In the steered drive unit of a warehouse vehicle, this part joins the kingpin above to two upright cheeks that carry the wheel. From the steering axis and the floor: the kingpin's flange rests on it at 217 mm, with a 29.9 mm pilot 5 mm long and six M6 threads on a 60 mm circle. The tyre's top is at 196 mm. The cheeks' inner faces are 40 mm to each side; each has 9 mm holes 38 mm and 6 mm dowel holes 56 mm before and behind the axis, at 209 mm. A sensor bracket, with slots 15 mm to each side, needs a face 108 mm in front; a 12 mm switch pin stands 108 mm behind, reaches up to 237 mm and also ends the steering's travel against two hard stops. The wheel carries 1,900 N and pushes with up to 1,020 N at the floor, driven from one cheek; steering peaks at 80 Nm. Twenty a year.

There are 21 mm between tyre and kingpin. A 16 mm plate uses them and leaves 5 mm over the tyre. It also leaves 4 mm of metal above and below the M8 threads in its edges. It is milled from 6061 plate, which suits 20 a year.

The kingpin's screws come from below, in counterbores 7.5 mm deep that sink their 6 mm heads clear of the tyre. At 80 Nm they share 2.7 kN, about 440 N each. The push at the floor tips the joint with 1,020 x 217 mm = 221 Nm, which pulls on one screw with up to 2.5 kN, well below the 9 kN or so to which an M6 of class 8.8 is tightened.

Each cheek is held by two M8 and two 6 mm dowels, 112 mm apart, which put the wheel's two bearings in line. The driven cheek takes 1,020 x 98 + 510 x 111 mm = 157 Nm. With the wheel load, one dowel bears 1,900 N, about 20 MPa in its 17 mm deep hole.

The plate narrows toward the sensor's face, which has two M6 threads, and toward the switch pin. At a hard stop, 80 Nm puts 740 N on the pin, at most 20 mm above the plate, and about 50 MPa on its 15 mm deep seat, which 6061-T6 bears easily.

The model, in CadQuery:

```python
"""Fork bridge. Each cheek is screwed to one of its edges on two dowels, which line up the wheel's two bearings.
The origin lies on the steering axis, in the plate's underside, 201 mm above the floor; y points to the rear and z up."""

import cadquery as cq

CLEAR = {3: 3.4, 4: 4.5, 5: 5.5, 6: 6.6, 8: 9, 10: 10.5, 12: 13.5}  # clearance holes, by thread
DOWEL_BORE = 5.98
FORK_HALF = 56
CHEEK_T = 16
CHEEK_R = 66
CHEEK_SCREWS_Y, CHEEK_DOWELS_Y = (-38, 38), (-56, 56)
BRIDGE_Z, BRIDGE_NOSE, PIN_R = (201, 217), 108, 108
PILOT_D = 30
KINGPIN_PCD = 60
SENSOR_SCREWS_X = (-15, 15)


def drilled(d, depth, drill, drill_depth):
    """A cutter along z for a blind bore, with a narrower hole below it that ends in a drill's point."""
    return (
        cq.Workplane("XZ")
        .polyline([(0, 0), (d / 2, 0), (d / 2, depth), (drill / 2, depth),
                   (drill / 2, drill_depth), (0, drill_depth + 0.3 * drill)])
        .close()
        .revolve(360, (0, 0), (0, 1))
        .val()
    )


def tapped(d, depth):
    """Blind threads, with the core drilled three pitches further."""
    return drilled(d, depth, TAP_DRILL[d], depth + 3 * PITCH[d])


def placed(cutter, plane, xs):
    """Copies of a cutter at points along the plane's x axis."""
    return (
        cq.Workplane(plane)
        .pushPoints([(x, 0) for x in xs])
        .eachpoint(lambda loc: cutter.moved(loc), useLocalCoordinates=True)
    )


PITCH = {3: 0.5, 4: 0.7, 5: 0.8, 6: 1, 8: 1.25, 10: 1.5, 12: 1.75, 24: 3}
TAP_DRILL = {3: 2.5, 4: 3.3, 5: 4.2, 6: 5, 8: 6.8, 10: 8.5, 12: 10.2, 24: 21}

SIDES = (-1, 1)
BRIDGE_HALF, BRIDGE_T = FORK_HALF - CHEEK_T, BRIDGE_Z[1] - BRIDGE_Z[0]
BRIDGE_EDGE = [(BRIDGE_HALF, -CHEEK_R), (BRIDGE_HALF, CHEEK_R), (14, PIN_R + 13), (-14, PIN_R + 13), (-BRIDGE_HALF, CHEEK_R), (-BRIDGE_HALF, -CHEEK_R),
               (-30, -BRIDGE_NOSE), (30, -BRIDGE_NOSE)]
COUNTERBORE, LIMIT_PIN_BORE, NOSE_THREAD, CHEEK_THREAD, DOWEL_DEPTH, DOWEL_DRILL = (11, 7.5), 11.97, 12, 16, 17, 5.8

bridge = (
    cq.Workplane("XY")
    .polyline(BRIDGE_EDGE)
    .close()
    .extrude(BRIDGE_T)
    .edges("|Z and (not >Y)")
    .fillet(5)
    .edges("|Z and >Y")
    .fillet(10)
)
bridge = bridge.faces(">Z").workplane(origin=(0, 0, 0)).hole(PILOT_D)
bridge = (
    bridge.faces("<Z")
    .workplane(origin=(0, 0, 0))
    .polarArray(KINGPIN_PCD / 2, 0, 360, 6)
    .cboreHole(CLEAR[6], *COUNTERBORE)
)

for s in SIDES:
    edge = cq.Plane(origin=(s * BRIDGE_HALF, 0, BRIDGE_T / 2), xDir=(0, 1, 0), normal=(-s, 0, 0))
    bridge = bridge.cut(placed(tapped(8, CHEEK_THREAD), edge, CHEEK_SCREWS_Y))
    bridge = bridge.cut(placed(drilled(DOWEL_BORE, DOWEL_DEPTH, DOWEL_DRILL, DOWEL_DEPTH + 2), edge, CHEEK_DOWELS_Y))

bridge = bridge.faces(">Z").workplane(origin=(0, PIN_R, 0)).hole(LIMIT_PIN_BORE)
nose = cq.Plane(origin=(0, -BRIDGE_NOSE, BRIDGE_T / 2), xDir=(1, 0, 0), normal=(0, 1, 0))
bridge = bridge.cut(placed(tapped(6, NOSE_THREAD), nose, SENSOR_SCREWS_X))

result = bridge
```
